We need a clamp half that holds the robot's thick lines, six per machine and 2,400 a year. Some hold the moving cable conduit, about 50 mm across. Two of them face each other round the media hose's rubber sleeve, which has a groove 50.5 mm in diameter and 30 mm long between two collars.

The joint face runs through the line's centre, and that is your datum. The opposite half is either a second copy of this part or a taller saddle with the same joint face. Two M6 screws pass through both, 31 mm to each side of the centre, into the robot. A separate plate lies under their heads.

Allow for 5 kg of line at 3 g, about 150 N, pulling in any direction. The line flexes all day beside the clamp, so the material mustn't wear it. Expect dust and an occasional splash.

A line that flexes beside its clamp needs a material that is smooth and softer than steel. I mill the half from acetal plate. Moulding would need a tool, and a solid block this thick would sink and form voids unless it were redesigned with ribs.

The block is 30 mm long to fill the sleeve's groove, so the collars stop the hose from creeping. It is 74 mm wide and 30 mm high. The half bore of 50.5 mm is centred on the joint face, so two copies close into a full circle and meet before they crush the line. The sleeve is held lengthwise by its collars, but a 50 mm conduit has 0.5 mm of play in the bore, and the bore alone wouldn't hold it against 150 N along the line. So it gets collars too: a hose clip is tightened round the conduit against each end of the clamp, over a strip of 3 mm rubber that stands out beyond the band on the side away from the clamp, so that the conduit flexes on rubber. With 150 N of tension in its band, a clip presses on the conduit with 2π × 150 = 940 N, and at a friction of 0.3 it holds 280 N. The conduit must stand out at least 20 mm beyond each end of the clamp to take the clips, which I ask of the cable set's designer.

Two 6.6 mm holes stand 62 mm apart. Beside each, 2.45 mm remains toward the bore and 2.7 mm toward the outside. Over the bore the crown is 4.75 mm thick. If 150 N lifts the cap between its screws, it bends the crown with at most 150 × 62 / 4 / 110 = 21 MPa, about a third of acetal's strength. The two top edges along the line are rounded to 1.5 mm. So are the edges at the bore's two ends, because the conduit would chafe on sharp ones as it flexes. This opens the bore to 53.5 mm at its ends, and the clips' bands, 56 mm across inside, still meet flat acetal. The saddle opposite needs the same 1.5 mm at its bore's ends, which I ask of its designer.

The model, in FreeCAD:

```python
"""Large clamp cap."""

import math
import FreeCAD as App
import Part
from FreeCAD import Vector

CLEARANCE = {3: 3.4, 4: 4.5, 5: 5.5, 6: 6.6, 8: 9, 10: 11, 12: 13.5, 16: 17.5}

CLAMP_BORES = {"Large": 50.5, "Small": 26}
CLAMP_WIDE = 74
CLAMP_LONG = 30
CLAMP_CAP = 30
CLAMP_PITCH = 62


def clamp_holes(high):
    return [
        Part.makeCylinder(CLEARANCE[6] / 2, high + 1.5, Vector(0, way * CLAMP_PITCH / 2, -0.5))
        for way in (1, -1)
    ]


def clamp_section(bore, high):
    x = -CLAMP_LONG / 2
    r = bore / 2
    side = CLAMP_WIDE / 2
    corner = 1.5
    rise = corner * (1 - math.sqrt(0.5))

    def line(y1, z1, y2, z2):
        return Part.LineSegment(Vector(x, y1, z1), Vector(x, y2, z2)).toShape()

    def arc(y1, z1, y2, z2, y3, z3):
        return Part.Arc(Vector(x, y1, z1), Vector(x, y2, z2), Vector(x, y3, z3)).toShape()

    return Part.Face(Part.Wire([
        line(r, 0, side, 0),
        line(side, 0, side, high - corner),
        arc(side, high - corner, side - rise, high - rise, side - corner, high),
        line(side - corner, high, -side + corner, high),
        arc(-side + corner, high, -side + rise, high - rise, -side, high - corner),
        line(-side, high - corner, -side, 0),
        line(-side, 0, -r, 0),
        arc(-r, 0, 0, r, r, 0),
    ]))


bore = CLAMP_BORES["Large"]
high = CLAMP_CAP

half = clamp_section(bore, high).extrude(Vector(CLAMP_LONG, 0, 0))
# The bore's ends are rounded, because the conduit flexes on them
bore_ends = [
    e for e in half.Edges
    if isinstance(e.Curve, Part.Circle) and abs(e.Curve.Radius - bore / 2) < 1e-4
]
half = half.makeFillet(1.5, bore_ends)
half = half.cut(clamp_holes(high))

result = half
Part.show(result)
```
